Hang a flange motor on a gearbox, in line with a hollow input shaft, and keep the oil in. Datum: the part's seat on the gearbox's front joint, towards the motor positive; mm. A 0.5 paper gasket lies between this seat and the gearbox's face.
- Gearbox: 62 bore; four 3/8-16 threads, 20 deep, on 101.6 at 45°. The face is about 113 x 105.
- Motor: NEMA 182TC, pilot 215.9, four 1/2 in threads on 184.15 at 45°, bolts entered from the gearbox side. Shaft 28.575, 66.5 long. Mass 45 kg, centred about 200 in front of its face.
- Hollow shaft: 41.275 outside, from inside the gearbox to +25.5; its socket's floor is at −38.5. The seal may run on it up to +21.
- Seal: 63.5 outside, 8 wide, 1,750 rpm. Its lip needs oil.
- With no motor fitted, the hollow shaft must not sag onto the seal.
- 1,500 a year.

The motor's face must clear the hollow shaft at 25.5 mm, and its shaft end must stay off the socket's floor, which needs at least 28 mm. I set the face at 35.5 mm, which leaves 10 and 7.5 mm.

The part is a bell in grey iron, sand cast with a core, and turned so that the 62 mm spigot and the 215.95 mm recess run true. The gearbox screws lie inside the bell. Four ribs, 25 mm wide, bring their seats up to the hub's face at 20.5 mm, where a wrench reaches them through the mouth. The motor's bolts pass from behind through an 11.5 mm flange.

The seal sits flush with the hub's face, just short of the 21 mm limit. Behind it a 41.8 mm bore leaves 0.26 mm round the shaft and catches it when no motor is fitted. Four 5 mm holes beside that bore let oil to the lip and back.

The model, in CadQuery:

```python
"""Motor adaptor. Takes a NEMA 182TC face: 8 1/2 in pilot, four 1/2 in screws on 7 1/4 in."""

import math

import cadquery as cq

INCH = 25.4
UNC_7_16 = (7 / 16 * INCH, INCH / 14)
SCREW_CLEAR = 10.5
STOCK = 2.5  # on faces that are machined
POCKET_DRAFT = 3
RIB_R = 3
CAST_R = 4
BLEND_R = 5
SPIGOT_L = 5
SPIGOT_PLAY = 0.04
LEAD_IN = 0.5
WALL = 8
WORM_BORE_D = 62
END_CIRCLE = (4 * INCH, 4, 45)  # screws into the gearbox
IN_SEAL = (1.625 * INCH, 2.5 * INCH, 8)
BORE_LEAD = (0.7, 1.2)
FLANGE_D, PILOT_D, PILOT_DEPTH = 9 * INCH, 215.95, 5
MOTOR_CIRCLE, MOTOR_HOLE_D = 7.25 * INCH, 13.5
MOTOR_Z, FLANGE_BACK_Z = 35.5, 24
BELL_MOUTH_R, BELL_FLOOR_R, BELL_FLOOR_Z, BELL_BLEND = 78, 52, 8, 7
BELL_BACK_R, SEAT_R = 79, 58
HUB_D, HUB_Z, RIB_W, RIB_END_R = 73, 20.5, 25, 61.5
SAG_BORE_D = 41.8  # carries the quill while no motor is fitted
OIL_HOLES, OIL_HOLE_D = (26, 4), 5  # radius and count; they let oil past that bore to the seal's lip and back


def outline(points):
    """A closed face in a sketch; a point's third number rounds that corner."""
    corners = [p[:2] for p in points]
    face = cq.Sketch().polygon([*corners, corners[0]])
    for u, v, r in (p for p in points if len(p) == 3):
        face.reset().vertices(cq.selectors.NearestToPointSelector((u, v, 0))).fillet(r)
    return face.reset()


def turned(points):
    """The solid that a (radius, z) outline sweeps about Z."""
    return cq.Workplane("XZ").placeSketch(outline(points)).revolve(360, (0, 0, 0), (0, 1, 0))


def spigot(bore, length, play=SPIGOT_PLAY):
    """The (radius, z) of a spigot from its end to its joint face at z = 0."""
    r = (bore - play) / 2
    return [(r - 1, -length), (r, 1 - length), (r, 0)]


def adaptor_casting():
    """The bell with its hub and four ribs, with stock."""
    rim, face, back, nose = FLANGE_D / 2 + STOCK, MOTOR_Z + STOCK, -SPIGOT_L - STOCK, WORM_BORE_D / 2 + STOCK
    top, hub, flange = face + PILOT_DEPTH, HUB_Z + STOCK, FLANGE_BACK_Z - STOCK
    recess, seal, bore = [d / 2 - STOCK for d in (PILOT_D, IN_SEAL[1], SAG_BORE_D)]
    mouth = BELL_MOUTH_R + STOCK * (BELL_MOUTH_R - BELL_FLOOR_R) / (MOTOR_Z - BELL_FLOOR_Z)
    outside = [(bore, back), (nose, back), (nose + 0.5, -STOCK, RIB_R), (SEAT_R, -STOCK), (SEAT_R + 0.5, STOCK, CAST_R),
               (BELL_BACK_R - STOCK, flange, BLEND_R), (rim, flange), (rim + 0.5, top)]
    inside = [(recess, top), (recess - 0.5, face, RIB_R), (mouth, face), (BELL_FLOOR_R, BELL_FLOOR_Z, BELL_BLEND),
              (HUB_D / 2 + 0.7, BELL_FLOOR_Z, RIB_R), (HUB_D / 2, hub), (seal, hub),
              (seal - 0.5, hub - IN_SEAL[2], RIB_R), (bore + 1, hub - IN_SEAL[2])]
    bell = turned(outside + inside)

    # two drafted bars across the bell, kept only between hub and wall
    crest = RIB_W / 2
    foot = crest + (hub - BELL_FLOOR_Z) * math.tan(math.radians(POCKET_DRAFT))
    bar = (
        cq.Workplane("YZ")
        .polyline([(-foot, BELL_FLOOR_Z), (foot, BELL_FLOOR_Z), (crest, hub), (-crest, hub)])
        .close()
        .extrude(BELL_MOUTH_R, both=True)
    )
    ribs = (
        bar.rotate((0, 0, 0), (0, 0, 1), 45)
        .union(bar.rotate((0, 0, 0), (0, 0, 1), 135))
        .intersect(turned([(HUB_D / 2 - 1, 0), (SEAT_R - WALL, 0), (BELL_BACK_R - WALL, hub), (HUB_D / 2 - 1, hub)]))
    )

    # the curved edges where the ribs meet hub and bell; the fillet runs on along the floor
    return (
        bell.union(ribs)
        .edges()
        .filter(lambda e: e.geomType() not in ("LINE", "CIRCLE") and 0 < e.Center().z < HUB_Z)
        .fillet(RIB_R)
    )


def adaptor_bores():
    """The (radius, z) of the motor's recess, the ribs' face, the seal's bore and the bore round the quill."""
    top, pilot, seal, floor = MOTOR_Z + PILOT_DEPTH, PILOT_D / 2, IN_SEAL[1] / 2, HUB_Z - IN_SEAL[2] - 1
    return [(pilot + LEAD_IN, top), (pilot, top - LEAD_IN), (pilot, MOTOR_Z), (RIB_END_R, MOTOR_Z), (RIB_END_R, HUB_Z),
            (seal + BORE_LEAD[0], HUB_Z), (seal, HUB_Z - BORE_LEAD[1]), (seal, floor), (SAG_BORE_D / 2, floor), (SAG_BORE_D / 2, -SPIGOT_L)]


rim, top = FLANGE_D / 2, MOTOR_Z + PILOT_DEPTH
machined = [*spigot(WORM_BORE_D, SPIGOT_L), (BELL_BACK_R, 0), (BELL_BACK_R, FLANGE_BACK_Z), (rim - LEAD_IN, FLANGE_BACK_Z),
            (rim, FLANGE_BACK_Z + LEAD_IN), (rim, top - LEAD_IN), (rim - LEAD_IN, top), *adaptor_bores()]
end_d, end_count, end_first = END_CIRCLE
oil_r, oil_count = OIL_HOLES

adaptor = (
    adaptor_casting()
    .intersect(turned(machined))
    .copyWorkplane(cq.Workplane("XY", origin=(0, 0, top)))
    .polarArray(MOTOR_CIRCLE / 2, 45, 360, 4)
    .hole(MOTOR_HOLE_D)
    .polarArray(MOTOR_CIRCLE / 2, 0, 360, 2)  # for jacking screws
    .hole(UNC_7_16[0])
    .polarArray(end_d / 2, end_first, 360, end_count)
    .hole(SCREW_CLEAR)
    .polarArray(oil_r, 0, 360, oil_count)
    .hole(OIL_HOLE_D)
)

result = adaptor
```
